- Middle body of a 1 kW servo motor. It holds the stator, joins the two end shields and carries about 80 W of heat forward.
- Datum: front joint plane, z rearward. Rear joint plane at z = 74.
- Front shield: register 89.96 mm, 7.8 long. Rear shield: register 93.96 mm, 6 long. Both concentric with the stator.
- Stator: steel stack 92.1 mm across, 45 long, front face at z = 22.5, put in from the rear. A 4 mm pin, 5 long, at z = 45 and 135° engages its notch, whose floor is at radius 44.45.
- Four M4 screws run the full length at (44.5, -28.5) and each 90° on.
- M8 screws with 15 mm washers pass outside at 45° on a 115 mm circle.
- Torque 9.54 N m; stator and housing reach 88 °C and must stay in contact.
- Outside within a 100 mm square; IP65; 20,000 a year.

Everything that runs the full length (flats, washer room, screw passages) has a constant section, so I extrude 6063-T6 and saw it to 74 mm. The outside is 100 mm square. Its corners are relieved to 7.8 mm radius, which gives the 15 mm washers 0.3 mm all round.

The bore steps down from 94 to 92 to 90 mm toward the front. The stator drops in from the rear onto a 1 mm shoulder at z = 22.5, and one chucking bores both registers and the stator's seat, so they share an axis.

The 92 mm seat is 0.1 mm under the stack. At 88 °C, 0.07 mm of that is lost to expansion and 0.03 mm stays, enough for contact but not to be trusted with the torque. The pin takes that, in a seat reamed to 3.98 mm through the relieved corner. The seat opens into the bore, so the pin is pressed in with retaining compound, which seals it for IP65. The flats keep 4 mm of wall over the stack and 3 mm at the rear register. The screw passages are 4.8 mm.

The model, in build123d:

```python
"""Housing."""

from functools import cache
from math import cos, radians, sin
from build123d import *

FRAME = 100
HALF = FRAME / 2
LEAD_IN = 0.5
MOUNT_PCD = 115
TIE_X, TIE_Y = 44.5, -28.5  # the right-hand one of four tie screws
FRONT_REGISTER_D = 90
HOUSING_AT, BRACKET_AT = 14, 88
RELIEF_R, RELIEF_EDGE = 7.8, 4.5  # room for M8 socket screws on ISO 7092 washers
TIE_PORT = 4.8
REAR_REGISTER_D, REAR_REGISTER_L = 94, 6
STATOR_D = 92
STATOR_PIN = (4, 5)
STATOR_PIN_ANGLE = 135
STATOR_PIN_FIT = 0.02
SHEET_T, SHEETS, STACK_AT = 0.5, 90, 36.5
STACK_L = SHEET_T * SHEETS


def polar(r, angle):
    return r * cos(radians(angle)), r * sin(radians(angle))


def level(z, facing=1):
    """A sketch plane across the axis."""
    return Plane((0, 0, z), x_dir=(1, 0, 0), z_dir=(0, 0, facing))


def outline(points, plane=Plane.XY):
    """A closed sketch through (u, v), or (u, v, corner radius)."""
    with BuildSketch(plane) as sketch:
        with BuildLine():
            Polyline([p[:2] for p in points], close=True)
        make_face()
        for u, v, radius in (p for p in points if len(p) == 3):
            fillet(sketch.vertices().sort_by_distance((u, v, 0))[0], radius)
    return sketch.sketch


def section(points):
    """A half section through (radius, z), to revolve about the axis."""
    return outline(points, Plane.XZ)


TIES = [(TIE_X, TIE_Y), (-TIE_Y, TIE_X), (-TIE_X, -TIE_Y), (TIE_Y, -TIE_X)]
MOUNTS = [polar(MOUNT_PCD / 2, 45 + 90 * k) for k in range(4)]


def housing_outline(z):
    """The square with its corners relieved for the mounting bolts."""
    side = 2 * (HALF - MOUNTS[0][0] + RELIEF_R)
    with BuildSketch(level(z)) as sketch:
        Rectangle(FRAME, FRAME)
        with GridLocations(FRAME, FRAME, 2, 2):
            RectangleRounded(side, side, RELIEF_R, mode=Mode.SUBTRACT)
        fillet([v for v in sketch.vertices() if max(abs(v.X), abs(v.Y)) > HALF - 0.01], RELIEF_EDGE)
    return sketch.sketch


HOUSING_L = BRACKET_AT - HOUSING_AT
HOUSING_BORE = [(REAR_REGISTER_D / 2 + LEAD_IN, HOUSING_L), (REAR_REGISTER_D / 2, HOUSING_L - 2 * LEAD_IN), (REAR_REGISTER_D / 2, HOUSING_L - REAR_REGISTER_L - 0.2),
                (STATOR_D / 2 + LEAD_IN, HOUSING_L - REAR_REGISTER_L - 0.2), (STATOR_D / 2, HOUSING_L - REAR_REGISTER_L - 0.2 - LEAD_IN), (STATOR_D / 2, STACK_AT - HOUSING_AT),
                (FRONT_REGISTER_D / 2, STACK_AT - HOUSING_AT), (FRONT_REGISTER_D / 2, 2 * LEAD_IN), (FRONT_REGISTER_D / 2 + LEAD_IN, 0)]
STATOR_PIN_FACE = Plane((*polar(MOUNT_PCD / 2 - RELIEF_R, STATOR_PIN_ANGLE), STACK_AT + STACK_L / 2 - HOUSING_AT), x_dir=(0, 0, 1), z_dir=(*polar(1, STATOR_PIN_ANGLE), 0))


@cache
def make_housing():
    with BuildPart() as housing:
        extrude(housing_outline(0), HOUSING_L)
        revolve(section([(0, HOUSING_L), *HOUSING_BORE, (0, 0)]), Axis.Z, mode=Mode.SUBTRACT)
        with Locations(*TIES):
            Hole(TIE_PORT / 2)
        # seat of the pin that keys the stator
        with Locations(STATOR_PIN_FACE.offset(1)):
            Hole((STATOR_PIN[0] - STATOR_PIN_FIT) / 2, depth=8)
    return housing.part


result = make_housing()
```
